Behind a heavy rail cart, a foam buffer has to be held on the end of a square steel tube. The part wanted here spreads the buffer's push into that tube and lets a worn buffer be changed. All positions count from the tube's axis.

- Tube: 100 × 100 mm outside, 10 mm wall, weldable steel, cut square.
- Buffer: 330 mm in diameter, with a flat steel back. It has two M16 threads, 25 mm deep, 70 mm to either side and 70 mm above the axis.
- Load: 100 kN along the axis, spread over the buffer's back.
- The screws go in from the tube's side.
- Surroundings: water, grease and scale, with people passing close by.
- Quantity: two a year.

The buffer's back needs support out to its rim, while the tube holds only the middle 100 mm. A disc of the buffer's own 330 mm diameter supports it fully and leaves no corner standing out.

Thickness follows from the overhang. 100 kN over the disc is 1.17 N/mm². A strip that reaches 115 mm past the tube's side then carries 1.17 × 115² / 2 = 7,700 N mm per mm of width. In 20 mm plate that is 116 MPa, about a third of the yield of S355.

The disc is cut from plate and welded to the tube. Two 17.5 mm holes take the M16 screws. A 35 mm screw passes the 20 mm plate and still has 15 mm of thread in the buffer. The rim is chamfered by 0.5 mm, because hands and legs come near it, and the piece is painted after welding.

The part in build123d (millimetres):

```python
"""Buffer seat."""

from build123d import *

PLATE = 20
CLEARANCE = {6: 6.6, 8: 9, 10: 11, 12: 13.5, 16: 17.5, 24: 26}
EDGE_BREAK, LONG_RIM = 0.5, 600  # ground at 45 degrees on sawn ends, on the outline of large plates and covers, and on openings with so long a rim
BUFFER_D = 330
BUFFER_BOLTS = [(-70, 70), (70, 70)]


def long_rims(face, over):
    return [face.outer_wire(), *[rim for rim in face.inner_wires() if rim.length > over]]


def break_edges(across, over=LONG_RIM):
    """Chamfers the two outermost faces along that axis: their outline, and the openings whose rim is over that length."""
    flats = faces().filter_by(across).sort_by(across)
    chamfer([edge for face in (flats[0], flats[-1]) for rim in long_rims(face, over) for edge in rim.edges()], EDGE_BREAK)


with BuildPart() as p:
    with BuildSketch():
        Circle(BUFFER_D / 2)
        with Locations(*BUFFER_BOLTS):
            Circle(CLEARANCE[16] / 2, mode=Mode.SUBTRACT)
    extrude(amount=-PLATE)
    break_edges(Axis.Z)

result = p.part
```
